This pinion drives the swing of a palletizing robot. It sits on a motor whose shaft points down; distances are from the motor's flange face.

- Shaft: Ø35, ending at 79 mm, with a Ø45 collar up to 26 mm. Key 10 × 8, 45 mm long, 3 mm proud. M12 thread in the end.
- Mating gear: 81 teeth, normal module 2.5, 20°, left-hand helix of 14.8°, at 150 mm centres. Its face lies from 78 to 96 mm, and its teeth are thinned by 0.1 mm. Total backlash 0.2 mm.
- The pinion enters with the motor through a Ø108 well, whose floor is at 100 mm.
- Torque 28 N m rated, 71 N m peak, both ways, at 3,080 rpm, in grease.
- 600 a year.

The centres leave 35 teeth for the pinion, right-handed. The awkward point is that the gear lies almost wholly beyond the end of the shaft. So I make a long sleeve: a Ø58 hub grips the shaft from the collar down, and the teeth hang past its end.

A Ø48 recess, 16 mm deep, inside the toothed end takes a 4 mm washer and the M12 head, flush. Its floor stands 1 mm beyond the shaft's end, so the washer clamps the pinion against the collar and not against the shaft.

Peak tooth force is 71 / 0.0453 = 1.57 kN. The key's flank carries 71 / 0.0175 = 4.1 kN, about 40 MPa. Tempered 42CrMo4 is ample. The bore is ground first, and the teeth are finish-hobbed true to it with no hardening afterwards to distort them; that matters at 14.6 m/s.

The toothed face is 20 mm: flush with the far side of the gear's 18, and 2 mm past it toward the motor.

The model, in build123d:

```python
"""Swing pinion. z = 0 is its toothed end, 96 mm below the motor's flange face; z rises toward the motor."""

import math
from typing import NamedTuple
from build123d import *

FLOOR = Location()
DRAFT = 1.5
BREAK = 0.5  # chamfer on turned pieces
CIRCLIP = {15: (14.3, 1, 3.6, 2.2, 1.7, 3.4, 3.4), 35: (33, 1.5, 5.6, 3.9, 2.5, 4.6, 4.6)}  # DIN 471 by shaft: groove, thickness, lug, back, plier hole, lug width, gap
GASKET_GAP = 1.2


class Key(NamedTuple):
    """A DIN 6885 parallel key on its shaft."""
    shaft: int
    w: int
    h: int
    in_shaft: float
    in_hub: float


MOTOR_KEYS = {22: Key(22, 6, 6, 3.5, 2.8), 35: Key(35, 10, 8, 5, 3.3)}
BOX_Y = -383
SWING_MODULE = 2.5
SWING_TEETH = 81
SWING_PINION_TEETH = 35
SWING_CENTRES = 150
SWING_HELIX = -math.degrees(math.acos(SWING_MODULE * (SWING_TEETH + SWING_PINION_TEETH) / (2 * SWING_CENTRES)))  # left-handed on the gear, right-handed on the pinion
SWING_BACKLASH = 0.1  # off each of the two
SWING_GEAR_Z = 284
SWING_GEAR_T = 18
SWING_MOTOR_Z = 380


class Motor(NamedTuple):
    """An AC servo motor: flange face at z = 0, shaft toward +z, sockets toward +x."""
    square: float
    pilot: float
    pcd: float
    screw: int
    flange_t: float
    ends: tuple  # where stator, brake and encoder end
    shaft_d: int
    shaft_l: float
    collar_l: float
    tap: int
    plug: tuple  # of its power lead: thread, body
    lead_d: float


MAIN_MOTOR = Motor(180, 114.3, 200, 12, 18, (160, 215, 260), 35, 79, 26, 12, (50, 58), 20)
BACKLASH = 0.06
WAY = {"+X": (1, 0, 0), "-X": (-1, 0, 0), "+Y": (0, 1, 0), "-Y": (0, -1, 0), "+Z": (0, 0, 1), "-Z": (0, 0, -1)}


def facing(side, at=(0, 0, 0), x=None):
    """A plane through at that looks toward side."""
    return Plane(origin=at, x_dir=WAY[x or ("+Y" if side[1] == "X" else "+X")], z_dir=WAY[side])


def on(side, level, points):
    """Points (y, z), (x, z) or (x, y) on the face that lies at level across side."""
    return [{"X": (level, u, v), "Y": (u, level, v), "Z": (u, v, level)}[side[1]] for u, v in points]


def oblong(u0, u1, v0, v1, r=0):
    return [(u0, v0, r), (u1, v0, r), (u1, v1, r), (u0, v1, r)]


def outline(points):
    """A face in XY through corners (x, y) or (x, y, radius)."""
    clockwise = sum(a[0] * b[1] - a[1] * b[0] for a, b in zip(points, [*points[1:], points[0]])) < 0
    points = points[::-1] if clockwise else points
    corners, runs = [Vector(p[0], p[1]) for p in points], []
    for k, (p, here) in enumerate(zip(points, corners)):
        a, b = (corners[k - 1] - here).normalized(), (corners[(k + 1) % len(corners)] - here).normalized()
        r, half = p[2] if len(p) > 2 else 0, math.radians(a.get_angle(b)) / 2
        runs.append([here + a * (r / math.tan(half)), here + (a + b).normalized() * (r / math.sin(half) - r), here + b * (r / math.tan(half))] if r else [here])
    edges = []
    for run, following in zip(runs, runs[1:] + runs[:1]):
        edges += [Edge.make_three_point_arc(*run)] if len(run) > 1 else []
        edges += [Edge.make_line(run[-1], following[0])] if (run[-1] - following[0]).length > 1e-6 else []
    return Face(Wire(edges))


def rod(d, low, high, side="+Z", at=(0, 0, 0)):
    return facing(side, at).location * Solid.make_cylinder(d / 2, high - low, Plane.XY.offset(low))


def pad(sketch, plane, height, draft=DRAFT, edge=0):
    """A drafted pad that stands on plane, with its far edge rounded."""
    face = sketch if isinstance(sketch, Face) else outline(sketch)
    solid = Solid.extrude_taper(face, (0, 0, height), draft) if draft else Solid.extrude(face, (0, 0, height))
    return plane.location * (solid.fillet(edge, solid.faces().sort_by(Axis.Z)[-1].edges()) if edge else solid)


def steps(lands, inside=False, chamfer=BREAK):
    """One flank of a turned section from lands (diameter, from, to) in rising order, its outer corners chamfered."""
    way, points = -1 if inside else 1, []
    for k, (d, low, high) in enumerate(lands):
        for z, other, inward in ((low, k - 1, 1), (high, k + 1, -1)):
            proud = not 0 <= other < len(lands) or way * (d - lands[other][0]) > 2 * chamfer
            corner = [(d / 2 - way * chamfer, z), (d / 2, z + inward * chamfer)] if proud and d and chamfer else [(d / 2, z)]
            points += corner[::inward]
    return points


class Round(NamedTuple):
    """A turned piece along z: its two flanks as (radius, z) in rising order, circlip grooves (shaft, from), and grooves in its bore (diameter, from, width)."""
    outside: list
    inside: list = ()
    grooves: list = ()
    recesses: list = ()

    def sketch(self):
        inside = self.inside or [(0, self.outside[0][1]), (0, self.outside[-1][1])]
        face = outline(list(dict.fromkeys([*self.outside, *inside[::-1]])))
        for d, z in self.grooves:
            face -= outline(oblong(CIRCLIP[d][0] / 2, d / 2 + 1, z, z + CIRCLIP[d][1] + 0.1))
        for d, z, width in self.recesses:
            face -= outline(oblong(0, d / 2, z, z + width))
        return Plane.XZ * face


def machine(cuts):
    """Takes the features off the part that is being built."""
    for cut in cuts:
        add(cut.solids(), mode=Mode.SUBTRACT, clean=False)


def keyway(key, low, high):
    return pad(oblong(0, key.shaft / 2 + key.in_hub, -key.w / 2, key.w / 2), Plane.XY.offset(low - 1), high - low + 2, 0)


def half_tooth(r, pitch_r, teeth, backlash=BACKLASH, helix=0):
    """Half the angle that an involute tooth of 20 degrees fills at radius r."""
    involute, pressure = lambda a: math.tan(a) - a, math.atan(math.tan(math.radians(20)) / math.cos(math.radians(helix)))
    return math.pi / (2 * teeth) - backlash / (2 * pitch_r) + involute(pressure) - involute(math.acos(min(pitch_r * math.cos(pressure) / r, 1)))


def pitch_radius(module, teeth, helix=0):
    return module * teeth / 2 / math.cos(math.radians(helix))


def helix_lead(module, teeth, helix):
    """The length in which a tooth winds once round its gear; negative for a left hand."""
    return math.pi * module * teeth / math.sin(math.radians(helix))


def spur(module, teeth, backlash, helix):
    """The outline of a gear, with a tooth on +x."""
    pitch_r, edges = pitch_radius(module, teeth, helix), []
    root, tip = pitch_r - 1.25 * module, pitch_r + (1.1 if helix else 1) * module  # helical teeth take their tips from the turned blank
    foot = max(pitch_r * math.cos(math.radians(20)), root + 0.3 * module)
    for k in range(teeth):
        at = lambda r, way, flare=0, k=k: Vector(r, 0).rotate(Axis.Z, 360 * k / teeth + way * math.degrees(half_tooth(max(r, foot), pitch_r, teeth, backlash, helix) + flare * module / r))
        rising, falling = ([at(root, way, 0.25), at(root + 0.3 * (foot - root), way, 0.085), at(foot, way), at(pitch_r, way), at(tip, way)][::-way] for way in (-1, 1))  # root fillet and flank
        edges += [Edge.make_three_point_arc(*rising[:3]), Edge.make_three_point_arc(*rising[2:]), Edge.make_line(rising[-1], falling[0]),
                  Edge.make_three_point_arc(*falling[:3]), Edge.make_three_point_arc(*falling[2:]), Edge.make_line(falling[-1], at(root, -1, 0.25, k + 1))]
    return Face(Wire(edges))


def toothed(module, teeth, low, high, backlash, helix):
    """The gear's outline drawn from low to high; its tooth stands on +x at z = 0."""
    section, twist = Plane.XY.offset(low) * spur(module, teeth, backlash, helix), helix and 360 / helix_lead(module, teeth, helix)
    if helix:
        return Solid.extrude_linear_with_rotation(section.rotate(Axis.Z, twist * low), (0, 0, low), (0, 0, high - low), twist * (high - low))
    return Solid.extrude(section, (0, 0, high - low))


SWING_GEAR_R = pitch_radius(SWING_MODULE, SWING_TEETH, SWING_HELIX)
SWING_PINION_L = SWING_MOTOR_Z - MAIN_MOTOR.collar_l - SWING_GEAR_Z
SWING_PINION_FACE, SWING_WASHER_Z = SWING_GEAR_T + 2, SWING_MOTOR_Z - MAIN_MOTOR.shaft_l - SWING_GEAR_Z - 1
SWING_PINION = Round(steps([(2 * (SWING_CENTRES - SWING_GEAR_R + SWING_MODULE), 0, SWING_PINION_FACE), (58, SWING_PINION_FACE, SWING_PINION_L)]),
                     steps([(48, 0, SWING_WASHER_Z), (MAIN_MOTOR.shaft_d, SWING_WASHER_Z, SWING_PINION_L)], True))
PLATE_Y = BOX_Y - GASKET_GAP


def at(frame, side, point=(0, 0, 0), x=None):
    return frame * facing(side, point, x).location


def heads(frame, side, level, points):
    return [at(frame, side, p) for p in on(side, level, points)]


inside = lambda points: heads(FLOOR, "+Y", PLATE_Y, points)
blank = SWING_PINION
module = SWING_MODULE
teeth = SWING_PINION_TEETH
face = SWING_PINION_FACE
key = MOTOR_KEYS[MAIN_MOTOR.shaft_d]
cuts = ()
backlash = SWING_BACKLASH
helix = -SWING_HELIX

with BuildPart() as gear:
    revolve(blank.sketch(), Axis.Z)
    add(rod(2 * pitch_radius(module, teeth, helix) + 4 * module, -1, face + 1) - toothed(module, teeth, -2, face + 2, backlash, helix), mode=Mode.SUBTRACT)
    if key:
        add(keyway(key, 0, blank.outside[-1][1]), mode=Mode.SUBTRACT)
    machine(cuts)

result = gear.part
```
